- Mounts a gear reducer with its motor on a machine plate and lets the pinion be set into mesh with a rack.
- Datum: reducer's shaft axis; x along the rack, y away from it.
- Reducer: face 120 mm in diameter, pilot 90 mm × 8 mm high, four M8 threads 16 mm deep on a 108 mm circle, at 45° to the axes.
- Machine plate: 96 mm square window for pinion and screw heads; M8 threads at (±77, ±40).
- Adjustment: ±2 mm along y. An M8 screw pushes on the edge facing +y, its axis 8 mm above the machine plate. Its holder starts at y = 66.
- Load, on the pinion's teeth at y = -30: 6.75 kN along x and 2.5 kN along +y at the motor's peak torque, 6 kN and 2.2 kN when the brake drops in; drive of about 20 kg, whose weight acts along x where the rack stands upright.
- Indoors, dust; 60 a year.

Mesh adjustment needs a sliding plate between reducer and machine. It is 184 × 124 × 12 mm, in S235.

Four slots, 9 mm wide with 4 mm between end centres, run along y and give the ±2 mm. The reducer's screw heads reach 44.7 mm from the axis, so they stay inside the 96 mm window even at the end of the slide. The plate's edge at y = 62 keeps 2 mm from the pushing screw's holder at the extreme.

Twelve millimetres covers the 8 mm pilot and gives the pushing screw, which spans 4 to 12 mm, a full edge to bear on. An M8 × 25 screw then reaches 13 mm into the reducer.

Clamping has to hold the load, and with class 8.8 screws it does not. Four M8 at about 17 kN and a friction of 0.12 give 8.2 kN, against 7.4 kN at peak torque with the drive's weight. But the load's 30 mm offset adds a twist that brings the worst screw to 2.3 kN, over its 2.04 kN, so the plate can slip. The four screws into the machine plate must be class 10.9, tightened to about 25 kN (36 N m) on 300 HV washers; each then holds 3.0 kN. Along y the pushing screw backs them up.

The blank is cut by laser and faced parallel on both sides, so the shaft stands square. Bore, holes and slots are milled in one set-up, which keeps them true to each other. Zinc keeps the sliding faces from rusting.

CAD program (build123d, mm):

```python
"""Reducer plate."""

import math
from build123d import *

X, Y, Z = Vector(1, 0, 0), Vector(0, 1, 0), Vector(0, 0, 1)
SIDES = (-1, 1)
DOWN = (Align.CENTER, Align.CENTER, Align.MAX)
CUT = Mode.SUBTRACT


def four(dx, dy, x=0, y=0):
    return [(x + i * dx / 2, y + j * dy / 2) for i in SIDES for j in SIDES]


CLEAR = {4: 4.5, 5: 5.5, 6: 6.6, 8: 9, 10: 11, 12: 13.5}
LEAD_IN = 0.5
REDUCER_PLATE_L, REDUCER_PLATE_W, REDUCER_PLATE_T, MESH_SLOT = 184, 124, 12, 4
REDUCER_PLATE_SCREWS = four(154, 80)
REDUCER_PILOT = 90
REDUCER_SCREWS = four(108 / math.sqrt(2), 108 / math.sqrt(2))


def at(x=0, y=0, z=0, up=Z, right=None):
    """A place, with the piece's z along up and its x along right."""
    return Location(Plane((x, y, z), x_dir=right if right is not None else Y if abs(up.X) > 0.9 else X, z_dir=up))


def lead_in(mouths, d, up=Z, size=LEAD_IN):
    with Locations(*[at(*mouth, up=up) for mouth in mouths]):
        Cone(d / 2, d / 2 + size, size, align=DOWN, mode=CUT)


def circles(spots, d):
    with Locations(*spots):
        Circle(d / 2, mode=CUT)


with BuildPart() as plate:
    with BuildSketch():
        RectangleRounded(REDUCER_PLATE_L, REDUCER_PLATE_W, 6)
        circles([(0, 0)], REDUCER_PILOT)
        circles(REDUCER_SCREWS, CLEAR[8])
        with Locations(*REDUCER_PLATE_SCREWS):
            SlotCenterToCenter(MESH_SLOT, CLEAR[8], rotation=90, mode=CUT)
    extrude(amount=REDUCER_PLATE_T)
    lead_in([(0, 0, REDUCER_PLATE_T)], REDUCER_PILOT)

result = plate.part
```
